To put out a spirit burner without blowing, the user drops this part over the wick, and it stays there between uses to keep the spirit from evaporating. It rests loose on a flat glass step 31 mm across; above that step stand a metal wick holder, 26 mm across up to 11.5 mm, and the 8 mm wick, whose tip is at 23.5 mm. A glass flask may hang 56.5 mm above the step, and the part has to lift clear of the wick and away sideways beneath it, while a windscreen leaves a radius of 32 mm for part and fingers. It goes on over a live flame, and we need 50,000 a year.

Height is the tight dimension. To come away under the flask, the cap must rise 23.5 mm to clear the wick, so it can be at most 56.5 − 23.5 = 33 mm tall. I make it 30 mm, which leaves 3 mm to spare and still about 6 mm between wick and roof.

At the mouth it is 29.4 mm outside and 28.4 mm inside. That clears the 26 mm holder by 1.2 mm a side, so it drops on easily, and the rim lands on the step. It leaves about 17 mm for fingers inside the windscreen.

It meets a live flame, so it is stainless 304, 0.5 mm thick, drawn and polished. The depth is about equal to the diameter, too much for a single draw, so it takes two. The slight taper and the 13 mm radius at the top suit the drawing, and leave a smooth dome with no seam to leak air.

The part in FreeCAD (millimetres):

```python
"""Snuffer cap."""

import math

import FreeCAD as App
import Part
from FreeCAD import Vector

SHEET = 0.5
CAP = [(14.7, 0), (14.3, 30, 13), (0, 30)]

(rim, _), (shoulder, height, radius), _ = CAP
lean = math.atan2(rim - shoulder, height)  # of the wall, from upright
middle = (lean + math.pi / 2) / 2

# Both shoulder arcs share one centre
centre_x = shoulder - radius * math.tan(math.pi / 4 - lean / 2)
centre_z = height - radius


def on_arc(r, angle):
    """The point at an angle on the shoulder arc of radius r."""
    return Vector(centre_x + r * math.cos(angle), 0, centre_z + r * math.sin(angle))


inner = radius - SHEET

outer_rim = Vector(rim, 0, 0)
inner_rim = Vector(rim - SHEET * math.cos(lean), 0, -SHEET * math.sin(lean))
outer_top = Vector(0, 0, height)
inner_top = Vector(0, 0, height - SHEET)

profile = Part.Wire([
    Part.LineSegment(outer_rim, on_arc(radius, lean)).toShape(),
    Part.Arc(
        on_arc(radius, lean), on_arc(radius, middle), on_arc(radius, math.pi / 2)
    ).toShape(),
    Part.LineSegment(on_arc(radius, math.pi / 2), outer_top).toShape(),
    Part.LineSegment(outer_top, inner_top).toShape(),
    Part.LineSegment(inner_top, on_arc(inner, math.pi / 2)).toShape(),
    Part.Arc(
        on_arc(inner, math.pi / 2), on_arc(inner, middle), on_arc(inner, lean)
    ).toShape(),
    Part.LineSegment(on_arc(inner, lean), inner_rim).toShape(),
    Part.LineSegment(inner_rim, outer_rim).toShape(),
])

result = Part.Face(profile).revolve(Vector(0, 0, 0), Vector(0, 0, 1), 360)
Part.show(result)
```
